A flush hatch on a robot's side needs a finger hold at each end that also keeps out spray. Depths count from the body's surface and x from the hold's screw axis, positive toward the hatch's end. The hatch is 3 mm thick with its back at 4 mm; a notch removes it from x = -8.5 outward, and its opening ends at +11.5. An M4 screw on the axis must clamp the hatch to a threaded insert, 5 mm across and 8 mm long, whose face lies at 22 mm, flush with the floor of a closed PA12 well. This well lies outside the hatch's gasket. Six magnet pairs, each holding a net 25 N, also keep the hatch shut, so each hold takes a 75 N pull. Sun, rain, -20 to 50 °C. The number needed is 120 a year.

The hold must let fingers behind the hatch without letting water through, so I make it a closed cup. Its pocket is 52 mm wide, room for two or three fingers, and reaches 7.5 mm behind the hatch's edge, which gives them something to hook.

The cup's floor is 3 mm thick and rests on the well's floor at 22 mm. It has a 5.5 mm hole for the M4 screw, whose head sits in the pocket. The hole is wider than the insert, so the screw pulls at the insert's hold in the plastic. It is therefore tightened to only 0.5 N m, which gives about 600 N, or 5 MPa of shear round the insert; PA12 bears that. The outer wall ends at x = 10.5, 1 mm inside the opening. Spray that gets through this gap stays in the well, outside the gasket.

A tongue 44 mm wide and 3 mm thick runs 18 mm along the hatch's back and is bonded there. The fingers pull on the hatch's own back, so the bond carries little of the 75 N.

At 120 a year a mould wouldn't be repaid. Printed in PA12 powder, the cup needs neither tool nor supports.

The model, in build123d:

```python
"""Hatch grip. A finger cup that reaches behind the hatch's end, with the hatch's screw in its floor."""

from build123d import *

CLEAR = {3: 3.4, 4: 4.5, 5: 5.5, 6: 6.6}  # ISO 273 medium
HATCH_SINK = 1
HATCH_T = 3
GRIP_POCKET = (17, 52)
GRIP_FLOOR = 19
GRIP_SIZE, GRIP_SHIFT, GRIP_DEPTH, GRIP_TONGUE, GRIP_HOOK = (28, 57), 3.5, 22, (18, 44, 3), 7.5


def outline(corners, plane=Plane.XY, grow=0):
    """A face from corners (x, y) or (x, y, radius), grown all round."""
    with BuildSketch() as sketch:
        Polygon(*[corner[:2] for corner in corners], align=None)
        for x, y, radius in (corner for corner in corners if len(corner) > 2):
            fillet(sketch.vertices().sort_by_distance((x, y, 0))[0], radius)
        if grow:
            offset(amount=grow)
    return plane * sketch.sketch


def rectangle(size, radius=0, at=(0, 0)):
    corners = [(at[0] + sx * size[0] / 2, at[1] + sy * size[1] / 2) for sx, sy in ((1, -1), (1, 1), (-1, 1), (-1, -1))]
    return [(*corner, radius) for corner in corners] if radius else corners


def level(z):
    return Plane.XY.offset(z)


def drilled(plane, points, diameter, depth):
    """Holes into the piece in hand, down from a plane."""
    with BuildSketch(plane) as holes:
        with Locations(*points):
            Circle(diameter / 2)
    extrude(holes.sketch, -depth, dir=plane.z_dir, mode=Mode.SUBTRACT)


HATCH_BACK = HATCH_SINK + HATCH_T

length, width, thickness = GRIP_TONGUE
with BuildPart() as grip:
    extrude(outline(rectangle(GRIP_SIZE, 7, (-GRIP_SHIFT, 0)), level(-HATCH_BACK)), HATCH_BACK - GRIP_DEPTH)
    extrude(outline(rectangle((2 * length, width), 3, (-GRIP_SHIFT - GRIP_SIZE[0] / 2, 0)), level(-HATCH_BACK)), -thickness)
    extrude(outline(rectangle((GRIP_POCKET[0] + GRIP_HOOK, GRIP_POCKET[1]), 5, (-GRIP_HOOK / 2, 0))), -GRIP_FLOOR, mode=Mode.SUBTRACT)
    drilled(Plane.XY, [(0, 0)], CLEAR[5], GRIP_DEPTH)

result = grip.part
```
